A stainless cable tube, 40 mm in outside diameter and 156 mm tall, stands upright on top of a robot's base, and this part holds its foot. Below it lies a 3 mm cover plate, and under that the base has four M4 threads on a 51 mm circle round the tube's axis, evenly spaced. The tube carries a flexible conduit that tugs sideways as the arm swings; the joint is in plain view and gets wiped and splashed, and 400 are made a year.

Because the tube is stainless and in view, the flange is 304 too: a flat ring, laser cut from 3 mm sheet, welded to the tube and polished with it. Turning it from bar would waste the middle for no gain.

The bore is 40.2 mm, so the tube slips in and is centred for the weld. It is not squared: in a ring only 3 mm thick, that play lets the tube lean almost 3°, or 8 mm at its top, so a fixture must hold it square to the flange until it is welded. Four 4.5 mm holes match the base. An M4 button head is 7.6 mm across, which puts its outer edge 29.3 mm from the axis; a 60 mm outside diameter just covers it. On the inner side 1.7 mm remains between head and tube, so the weld fillet must stay small beside the screws. M4 × 12 screws pass the flange and the cover plate and keep 6 mm of thread in the base.

CAD program (CadQuery, mm):

```python
"""Riser flange."""

import math
import cadquery as cq


def circle_of(count, radius, start=0):
    return [(radius * math.cos(a), radius * math.sin(a)) for a in (math.radians(start + 360 * k / count) for k in range(count))]


CLEARANCE = {3: 3.4, 4: 4.5, 5: 5.5, 6: 6.6, 8: 9}
PANEL_PLAY = 0.2  # of a fitting in a laser cut hole
RISER_D = 40
RISER_FLANGE_D, RISER_FLANGE_T, RISER_SCREWS = 60, 3, circle_of(4, 25.5, 45)

flange = (
    cq.Workplane("XY")
    .circle(RISER_FLANGE_D / 2)
    .circle((RISER_D + PANEL_PLAY) / 2)
    .pushPoints(RISER_SCREWS)
    .circle(CLEARANCE[4] / 2)
    .extrude(RISER_FLANGE_T)
)

result = flange
```
